This part closes a 1 kg dry bath from below and carries its electrics. We need 3,000 a year, with next to no tooling. Drips and ethanol reach it.

Millimetres from the fan's axis (x right, y back) and the housing's lower edge (z):
- Housing: rebate 107.6 wide, y -95.8 to 51.3, ledge at z 1.5; ahead of y -20 the sides curve in at R 348.8; corners R 6.8 in front, 5.8 behind. M3 screws at (±22, -89.5).
- Rear wall: inner face from y 50, leaning 1.5° forward; opening 90 x 28; M3 screws at x ±25, z 33.
- Feet, M3: (±35, -80), (±42.5, 31).
- Boards, M3: (±40, -37), (±26, -81), (-34, 42), (2.5, 42). The front one has a buzzer.
- Fan: draws room air through a foam ring, 62 square, bore 55.6.
- Drain hose: 6 across, (10.5, 41).
- Cable ties: (±40, -14).
- In the rear opening (x, z): switch 13 x 19.2 (35, 15), jack 8 (18, 15), USB 13 x 12 (-10, 13.6).

Boards, switch and sockets are easiest to fit and wire on one open piece. With almost no tooling money, that piece is 1 mm galvanised steel, laser-cut and folded once. The zinc protects its faces from drips.

The floor follows the rebate with 0.5 mm of play and meets the ledge. The rear panel is folded by 91.5 degrees, so it lies flat on the leaning wall. It is 93 mm wide and reaches z 39. That laps the opening by at least 1.5 mm at each side and by 11 mm above, where the screws go. Slots relieve both ends of the bend.

A thread in 1 mm sheet would have only two turns. Feet, boards and rear screws therefore get 4.2 mm holes for pressed-in M3 nuts and standoffs.

Eighteen slots, 4 mm wide, give the fan about 1,350 mm² of intake. None reaches past the foam ring, so the fan draws no warm air from inside. Two slots at the front let the buzzer be heard. Paired slots leave 3 mm bars for the cable ties.

CAD program (build123d, mm):

```python
"""Base; z = 0 is the bench, 12 below the housing's lower edge. Points on REAR are seen from behind, so their x is reversed."""

import math
from build123d import *

WIDTH = 110
FRONT_Y = -97
REAR_Y = 52.5
SKIRT_Z = 12
DRAFT = 1.5
BOW_Y, BOW_R = -20, 350  # the sides curve in toward the front
FRONT_R = 8
REAR_R = 7
WALL = 2.5
LIP = 1.2
M3_CLEAR = 3.4
FAN_BORE = 57.6
DRAIN_X = 10.5
HOSE_D = 6
HOSE_Y = 41
FEET = [(s * x, y) for x, y in ((35, -80), (42.5, 31)) for s in (-1, 1)]
BASE_Z, BASE_T, BASE_GAP, BEND_R, CLINCH_D = 12.5, 1, 0.5, 1, 4.2
BACK_W, BACK_H = 93, 39
POSTS = [(-22, -89.5), (22, -89.5)]
GRILLE, GRILLE_PITCH, GRILLE_W, GRILLE_BAR = 9, 6.2, 4, 3
SOUND_SLOTS = [(-8, -89.5), (8, -89.5)]  # for the buzzer
TIES = [(-40, -14), (40, -14)]  # bars for cable ties
REAR = Plane((0, REAR_Y - WALL, SKIRT_Z), x_dir=(-1, 0, 0), z_dir=Vector(0, 1, 0).rotate(Axis.X, DRAFT))
BACK_SCREWS = [(-25, 33), (25, 33)]
ROCKER_AT, JACK_AT, USB_AT = (-35, 15), (-18, 15), (10, 13.6)
ROCKER_HOLE, JACK_D, USB_HOLE = (13, 19.2), 8, (13, 12)  # barrel 5.5 x 2.5 and USB type B
CONTROL_HOLES = [(-40, -37), (40, -37), (-26, -81), (26, -81)]
PORT_HOLES = [(-34, 42), (2.5, 42)]
LEDGE_Z = BASE_Z + BASE_T


def rise(run, angle):
    return run * math.tan(math.radians(angle))


BEND_Y = REAR_Y - WALL - rise(LEDGE_Z + BEND_R - SKIRT_Z, DRAFT) - BEND_R - BASE_T


def plan(inset):
    """The housing's outline at its lower edge."""
    x, front, rear, r = WIDTH / 2 - inset, FRONT_Y + inset, REAR_Y - inset, BOW_R - inset
    nose = x - r + math.sqrt(r**2 - (BOW_Y - front) ** 2)
    with BuildSketch() as s:
        with BuildLine():
            Polyline((x, BOW_Y), (x, rear), (-x, rear), (-x, BOW_Y))
            RadiusArc((-x, BOW_Y), (-nose, front), -r)
            Line((-nose, front), (nose, front))
            RadiusArc((nose, front), (x, BOW_Y), -r)
        make_face()
        fillet(s.vertices().group_by(Axis.Y)[0], FRONT_R - inset)
        fillet(s.vertices().group_by(Axis.Y)[-1], REAR_R - inset)
    return s.sketch


def floor_sketch():
    """The base as far as the bend."""
    with BuildSketch() as s:
        add(plan(LIP + BASE_GAP))
        with Locations((0, BEND_Y)):
            Rectangle(BACK_W, 10, align=(Align.CENTER, Align.MIN), mode=Mode.SUBTRACT)
        with Locations([(side * (BACK_W + 1.5) / 2, BEND_Y + 3) for side in (-1, 1)]):  # bend reliefs
            SlotOverall(10, 1.5, rotation=90, mode=Mode.SUBTRACT)
        for row in range(GRILLE):  # round grille, inside the fan's seal
            y = (row - GRILLE // 2) * GRILLE_PITCH
            length = math.floor(math.sqrt((FAN_BORE / 2) ** 2 - (abs(y) + GRILLE_W / 2) ** 2)) - GRILLE_BAR / 2
            with Locations((0, y)), GridLocations(length + GRILLE_BAR, 0, 2, 1):
                SlotOverall(length, GRILLE_W, mode=Mode.SUBTRACT)
        with Locations(SOUND_SLOTS):
            SlotOverall(13, GRILLE_W, mode=Mode.SUBTRACT)
        with Locations(TIES), GridLocations(5, 0, 2, 1):
            SlotOverall(6, 2, rotation=90, mode=Mode.SUBTRACT)
        with Locations(FEET + CONTROL_HOLES + PORT_HOLES):
            Circle(CLINCH_D / 2, mode=Mode.SUBTRACT)
        with Locations(POSTS):
            Circle(M3_CLEAR / 2 + 0.2, mode=Mode.SUBTRACT)
        with Locations((DRAIN_X, HOSE_Y)):
            Circle(HOSE_D / 2 + 0.25, mode=Mode.SUBTRACT)
    return s.sketch


BACK_START = REAR.to_local_coords(Vector(0, BEND_Y, LEDGE_Z + BEND_R)).Y


def back_sketch():
    """The rear panel above the bend."""
    with BuildSketch() as s:
        with Locations((0, BACK_START)):
            Rectangle(BACK_W, BACK_H - BACK_START, align=(Align.CENTER, Align.MIN))
        fillet(s.vertices().group_by(Axis.Y)[-1], 3)
        for at, size in ((ROCKER_AT, ROCKER_HOLE), (USB_AT, USB_HOLE)):
            with Locations(at):
                Rectangle(*size, mode=Mode.SUBTRACT)
        with Locations(JACK_AT):
            Circle(JACK_D / 2 + 0.1, mode=Mode.SUBTRACT)
        with Locations(BACK_SCREWS):
            Circle(CLINCH_D / 2, mode=Mode.SUBTRACT)
    return s.sketch


with BuildPart() as p:
    with BuildSketch(Plane.XY.offset(BASE_Z)):
        add(floor_sketch())
    extrude(amount=BASE_T)
    with BuildSketch(Plane.XZ.offset(-BEND_Y)):
        with Locations((0, BASE_Z + BASE_T / 2)):
            Rectangle(BACK_W, BASE_T)
    revolve(axis=Axis((0, BEND_Y, LEDGE_Z + BEND_R), (1, 0, 0)), revolution_arc=90 + DRAFT)
    extrude(faces().filter_by(GeomType.PLANE).sort_by(Axis.Z)[-1], amount=BACK_H - BACK_START)
    fillet(faces().sort_by(Axis.Z)[-1].edges().sort_by(SortBy.LENGTH)[:2], 3)
    with BuildSketch(REAR):
        add([Face(w) for w in back_sketch().face().inner_wires()])
    extrude(amount=2 * BASE_T, both=True, mode=Mode.SUBTRACT)

result = p.part
```
